A small fan motor has to be fixed in the round pocket of a heat sink, and this part carries it and guides its lead. Taking the pocket's floor as z = 0 and the fan's axis as centre: the pocket's radius is 21.8 mm, and its 2.0 mm floor has M1.6 threads at radius 15 mm, at 18°, 138° and 258°, for screws 3 mm long with 3.2 mm heads, 1.3 high, that mustn't come through. The motor has a 4.6 mm bearing tube reaching down to z = 0.3, a free space 7.4 mm wide around it up to z = 4.0, and a 19 mm driver board whose underside is at z = 1.3; a 20 mm hub turns above z = 2.9 and blades above z = 3.2. Three 0.8 mm wires leave at 200°, the sink may reach 90 °C, and 100,000 a year are needed.

The base sits on a hot sink and must hold the bearing upright, so I mould it in PBT with 30 % glass, a V0 grade.

A 19 mm disc, 1.3 mm thick, supports the driver board. From it rises a boss 7 mm wide and 3.8 mm high, inside the motor's free space, with a 4.66 mm bore: 0.03 mm a side for glue, and long enough to keep the tube square.

Three legs run to the screws. Their lobes are 2.3 mm high, which keeps them 0.6 mm under the hub's level, and are counterbored to 1.3 mm, so each screw enters the floor by 1.7 of its 2.0 mm.

A fourth arm carries the wires in a channel 3 mm wide. At its end a keeper bridges them and holds them down on the pocket's floor, away from the blades. One lip of the channel stops short, which leaves a gap to lay the wires in. The flat underside is the parting face, and the gate is at a leg's tip.

The model, in CadQuery:

```python
"""Fan base."""

from math import cos, radians, sin
import cadquery as cq

BASE_D, BASE_T, LEG_R, LEG_ANGLE, LOBE_D, LOBE_H, LOBE_BORE, FAN_SCREW = 19, 1.3, 15, 18, 6.6, 2.3, 4, 1.6
FAN_SCREWS = [(LEG_R * cos(radians(LEG_ANGLE + a)), LEG_R * sin(radians(LEG_ANGLE + a))) for a in (0, 120, 240)]
ARM_ANGLE, ARM_R, ARM_W, ARM_LIP = 200, 19.5, 5, 1
KEEPER_L, KEEPER_GAP, WIRE_D = 2, 1.5, 0.8  # the keeper holds the wires on the pocket's floor
CHANNEL_END = ARM_R - KEEPER_L - KEEPER_GAP
BOSS_D = 7
BOSS_H = 3.8
TUBE_D = 4.6
GLUE_PLAY = 0.06
HUB_D = 20
OUTWARD = (False, True, False)

base = (
    cq.Workplane("XY")
    .circle(BASE_D / 2)
    .extrude(BASE_T)
    .polarArray(LEG_R / 2, LEG_ANGLE, 360, 3)
    .box(LEG_R, LOBE_D - 1, BASE_T, centered=(True, True, False))
)

arm = cq.Workplane("XY").box(CHANNEL_END, ARM_W, BASE_T, centered=OUTWARD)
for side, end in ((-1, CHANNEL_END), (1, ARM_R)):  # lips of the lead's channel; the longer carries the keeper
    lip = (
        cq.Workplane("XY", origin=(HUB_D / 2 + 0.5, side * (ARM_W - ARM_LIP) / 2, 0))
        .box(end - HUB_D / 2 - 0.5, ARM_LIP, LOBE_H, centered=OUTWARD)
    )
    arm = arm.union(lip)
keeper = cq.Workplane("XY", origin=(ARM_R - KEEPER_L, 0, 0))
arm = (
    arm.union(keeper.box(KEEPER_L, ARM_W, LOBE_H, centered=OUTWARD))
    .cut(keeper.box(KEEPER_L, ARM_W - 2 * ARM_LIP, WIRE_D, centered=OUTWARD))
)
base = base.union(arm.rotate((0, 0, 0), (0, 0, 1), ARM_ANGLE))

lobe = cq.Solid.makeCone(LOBE_D / 2, LOBE_D / 2 - 0.1, LOBE_H)
lobe_bore = cq.Solid.makeCone(LOBE_BORE / 2, LOBE_BORE / 2 + 0.05, LOBE_H - BASE_T, pnt=cq.Vector(0, 0, BASE_T))
screws = cq.Workplane("XY").pushPoints(FAN_SCREWS)
base = (
    base.union(screws.eachpoint(lambda loc: lobe.moved(loc)))
    .cut(screws.circle(FAN_SCREW / 2 + 0.2).extrude(LOBE_H))
    .cut(screws.eachpoint(lambda loc: lobe_bore.moved(loc)))
)

boss = cq.Workplane(obj=cq.Solid.makeCone(BOSS_D / 2, BOSS_D / 2 - 0.1, BOSS_H))
base = base.union(boss).cut(cq.Workplane("XY").circle((TUBE_D + GLUE_PLAY) / 2).extrude(BOSS_H))

result = base
```
